- Job: carries the two front wheels of an indoor hospital robot and rocks, so that all its wheels stay on the floor.
- Datum: the rocking axis, which runs fore and aft; x is across.
- Pivot: a fixed 8 mm shoulder screw on the datum, between two lugs 21.4 mm apart. The saddle's floor is 12 mm below the axis.
- Wheels: their bearing sleeves end at x = ±126 mm, on the height of the axis. An M8 screw through each sleeve reaches 15 mm further in. Wheel centres are at x = ±144 mm.
- Motion: 3° each way, ended by rubber stops of 10 mm diameter at x = ±78 mm, their tops 14 mm below the axis.
- Load: up to 200 N upward at each wheel, sills included.
- Wet floors; 100 a year.

The beam is a straight bar between two wheels with a pivot in the middle, so I saw it from 19.05 mm square S235 bar, 252 mm long, and add only holes. Both ends are tapped M8, 18 mm deep, for the 15 mm of screw that arrives.

The cross hole is 10 mm, for two flanged bronze bushes on the 8 mm screw. With 1 mm flanges and the zinc on both faces the stack is 21.07 mm, which leaves 0.33 mm of play between the lugs. Both mouths of the hole have a 0.5 mm lead-in for pressing.

The weakest section is at that hole: 200 N × 144 mm = 28.8 Nm over 985 mm³ gives 29 MPa, far below the steel's 235 MPa. The underside lies 9.5 mm below the axis, so it clears the saddle and meets the rubber stops at about 3°. The steel is zinc plated, 8 µm thick, and passivated; blackening is thin protection on wet floors, and the beam would rust. Zinc narrows the cross hole by up to 16 µm, so I drill it 9.8 mm and ream it to 10 mm after plating, and the bushes keep their press fit. The M8 tap is run in again too, so that the wheel screws don't bind.

CAD program (CadQuery, mm):

```python
"""Front beam."""

import cadquery as cq

CORE = {3: 2.5, 4: 3.3, 5: 4.2, 6: 5.0, 8: 6.8}  # tap drills
lead_in = 0.5
beam_w, beam_half, beam_tap, bush = 19.05, 126, 18, (8, 10, 15, 1)

beam = (
    cq.Workplane("XY")
    .box(2 * beam_half, beam_w, beam_w)
    .faces("<Y")
    .workplane(origin=(0, 0, 0))
    .hole(bush[1])  # reamed to size after zinc plating
    .faces("<Y or >Y")
    .edges("%CIRCLE")
    .chamfer(lead_in)
)

for side in (">X", "<X"):
    for d, deep in ((8, beam_tap), (CORE[8], beam_tap + 5)):
        beam = beam.faces(side).workplane(origin=(0, 0, 0)).hole(d, deep)

result = beam
```
